An inspection frame for pallets needs a side member 795 mm above the floor to hold light-beam sensors, with cables and air tubes clipped beneath it. Positions are from the rail's middle (plus is to the right, seen from outside the frame), its underside and its outer face.

1. It fits between two welded steel legs 1,550 mm apart. At each end a 25 x 6 mm steel tab continues its underside into the leg.
2. Four sensor brackets stand against its inner side. Each has two M4 screws, ±9 mm about −493, −293, 287 and 627 mm, 29 mm up.
3. Four cable and tube clips hang below, on M4 screws at −710, −555, 530 and 685 mm, 22 mm in.
4. Arms sweep below it, so nothing of the rail may hang under its underside.
5. Loads are only sensors and leads. Two a year.

Two faces are wanted: an upright one for the sensor brackets and a level one for the clips. Steel angle, 50 x 50 x 6, gives both in one piece of stock and welds to the legs. The level flange goes at the bottom, so its flat underside takes the clips and nothing of the rail hangs into the arms' sweep.

It is sawn square to 1,550 mm and butts between the legs. The tabs meet the ends of the bottom flange at the same 6 mm thickness.

All twelve holes are tapped M4 through the 6 mm wall, which gives one and a half diameters of thread. No nuts are needed, and a sensor can be changed from inside with one key. The rail is painted with the frame, threads masked.

The part in build123d (millimetres):

```python
"""Front middle rail."""

from build123d import *

FRONT, REAR = -1, 1
ON = (Align.CENTER, Align.CENTER, Align.MIN)
LENGTH = 1650
WIDTH = 1200
ANGLE, ANGLE_T = 50, 6
MID_Z, MID_L = 795, LENGTH - 2 * ANGLE
UPPER_X = (-500, -300, 280, 620)
ARM_X, ARM_INSET = 620, 92
SEAT_SCREWS = [(-9, -19), (9, -19)]
UPPER_SEAT_Z = 843
UPPER_SEAT_X = 7
LEAD_D = 4
TUBE_Y = WIDTH / 2 - 34
CLIP_REACH = 8
RAIL_CLIP = (-100, 70)
TUBE_CLIP_X, TUBE_CLIP_D = 65, 8  # holds the two tubes up where an arm swings under them; from its axis
TUBE_CLIP_ENDS = {FRONT: (-1, 1), REAR: (1,)}


def facing(origin, z_dir, x_dir=None):
    return Plane(origin, x_dir=x_dir, z_dir=z_dir).location


def drill(points, way, d, depth):
    """Plain holes from each point along way; threads stand at their major diameter."""
    with Locations(*[facing(p, way) for p in points]):
        Cylinder(d / 2, depth, align=ON, mode=Mode.SUBTRACT)


def clip_screw(d):
    """From the axis of what a P-clip holds to its screw."""
    return d / 2 + CLIP_REACH


def angle_section(plane):
    """Rolled angle without its root and toe radii."""
    with BuildSketch(plane) as section:
        Rectangle(ANGLE, ANGLE_T, align=Align.MIN)
        Rectangle(ANGLE_T, ANGLE, align=Align.MIN)
    return section.sketch


def middle_rail_holes(side):
    clips = [(end * ARM_X + RAIL_CLIP[0] + clip_screw(LEAD_D), ARM_INSET - RAIL_CLIP[1]) for end in (-1, 1)]
    clips += [(end * ARM_X + TUBE_CLIP_X, WIDTH / 2 - TUBE_Y - clip_screw(TUBE_CLIP_D)) for end in TUBE_CLIP_ENDS[side]]
    return [([(-side * (x + UPPER_SEAT_X + u), 0, UPPER_SEAT_Z + v - MID_Z) for x in UPPER_X for u, v in SEAT_SCREWS], (0, 1, 0), 4, True),
            ([(-side * x, y, 0) for x, y in clips], (0, 0, 1), 4, True)]


side = FRONT

with BuildPart() as rail:
    extrude(angle_section(Plane.YZ), MID_L / 2, both=True)
    for points, way, d, _ in middle_rail_holes(side):
        drill(points, way, d, ANGLE_T)

result = rail.part
```
